- Holds one end of a sideways thruster tunnel in the frame of an underwater vehicle. Eight a year.
- The tunnel is a titanium tube, 210 mm outside, held here for good.
- Two titanium angles leave a 300 mm opening, centred on the tunnel's axis. The part is carried by both.
- Along the hull, neighbouring pieces leave at least 129 mm on each side of the axis.
- Sensor leads with plugs 15.5 mm across must pass near the corners, about 104 mm along and 120 mm across from the axis.
- Thrust reaches 342 N along the tunnel, either way. Assume one end takes it all.
- Flooded with seawater.

The tube nearly fills the opening, so the part is a plate with a large hole, laser-cut from 10 mm titanium grade 2 to weld to its neighbours.

It is 300 mm across and 250 mm long, at least 4 mm short of the neighbouring pieces at each end. The 210.4 mm hole leaves 0.2 mm round the tube, close enough to locate it for welding.

The narrowest metal is 19.8 mm on each side of that hole. If this end took all the thrust, a simple beam of those two strips would see 342 × 300 / 4 / 660 = 39 MPa, against a yield of 275.

Four 34 mm holes near the corners let plugs pass. Their centres lie 97 mm along, so they reach to 114 mm, and a plug at 104 mm reaches to 111.8. Each keeps at least 11 mm to the plate's edge and 32 mm to the tunnel. All four corners have one, so the plate fits either way round.

The part in build123d (millimetres):

```python
"""Lateral flange. Lies between two longerons and carries one end of a liner."""

from build123d import *

CAVITY = 250  # half the width of the frame
LATERAL_D = 200
PLATE, ANGLE_LEG = 10, 100
SPAN = CAVITY - ANGLE_LEG  # half the opening between two longerons
FLANGE_L, FLANGE_HOLES, LINER_WALL = 250, (97, 120), 5
bore = LATERAL_D

with BuildPart() as flange:
    with BuildSketch():
        Rectangle(FLANGE_L, 2 * SPAN)
        Circle(bore / 2 + LINER_WALL + 0.2, mode=Mode.SUBTRACT)
        with GridLocations(2 * FLANGE_HOLES[0], 2 * FLANGE_HOLES[1], 2, 2):
            Circle(17, mode=Mode.SUBTRACT)
    extrude(amount=PLATE)

result = flange.part
```
